Inside a track tensioner, a jack screw presses on a coil spring, and the spring pushes the idler forward. This part sits between screw and spring. The datum is the face on which the spring bears.

- Spring: 20 mm outside, 13.6 mm inside, 76 mm long when set, 600 N. It must not buckle.
- All this lies in a 21 mm bore in the idler's carrier. The bore's flat end is 76 mm ahead.
- The carrier may move back 3 mm. Then it must stop solidly, against up to 1.8 kN.
- Behind, the M10 screw's tip must be held on centre. The bracket's end stands 62 mm back; keep 40 mm of that free for slackening.
- Damp and grit get in. It's never greased.
- 200 a year.

One turned piece can do all three jobs: seat, guide and stop. A 12 mm stem runs up the middle of the spring with 0.8 mm clearance all round, so the spring can't buckle. It is 73 mm long, which leaves the 3 mm of travel before it meets the end of the bore.

At the stop, 1.8 kN presses on the stem's end face. Less its 1 mm chamfer and a 5 mm centre hole, that face is 59 mm², so the pressure is 31 MPa. The centre hole supports the slender stem on the tailstock during turning.

The head is 20 mm across, as wide as the spring, and slides in the 21 mm bore. It is 18 mm long. A socket in its back, 10.2 mm wide and 10 mm deep, keeps the screw's tip on centre and leaves 8 mm of solid metal under the spring. 303 stainless doesn't rust fast in the bore.

CAD program (FreeCAD, mm):

```python
"""Spring seat. Its stem guides the spring, and stops the idler when the drive pulls it back."""

import math
import FreeCAD as App
import Part
from FreeCAD import Vector

tension_back = 3
idler_spring = {"wire": 3.2, "outer": 20, "active_coils": 17, "free_length": 121, "fitted_length": 76}  # 13 N/mm, 600 N
seat_t, seat_socket, stem_d, stem_centre, stem_l = 18, (10.2, 10), 12, 5, idler_spring["fitted_length"] - tension_back
seat_floor = seat_socket[1] - seat_t
seat_profile = [(0, seat_floor), (seat_socket[0], seat_floor), (seat_socket[0], -seat_t, 0.5), (idler_spring["outer"], -seat_t, 0.5), (idler_spring["outer"], 0), (stem_d, 0), (stem_d, stem_l, 1), (stem_centre, stem_l), (0, stem_l - stem_centre / 2 / math.tan(math.radians(30)))]


def corners(profile):
    """A turned profile (diameter, z, chamfer) with its chamfers written out, as points (radius, 0, z)."""
    points, out = [Vector(p[0] / 2, 0, p[1]) for p in profile], []
    for k, (p, row) in enumerate(zip(points, profile)):
        beside = (points[k - 1], points[(k + 1) % len(points)])
        out += [p + (q - p).normalize() * row[2] for q in beside] if len(row) > 2 else [p]
    return out


def turned(profile):
    points = corners(profile)
    face = Part.Face(Part.makePolygon(points + points[:1]))
    return face.revolve(Vector(0, 0, 0), Vector(0, 0, 1), 360)


result = turned(seat_profile)
Part.show(result)
```
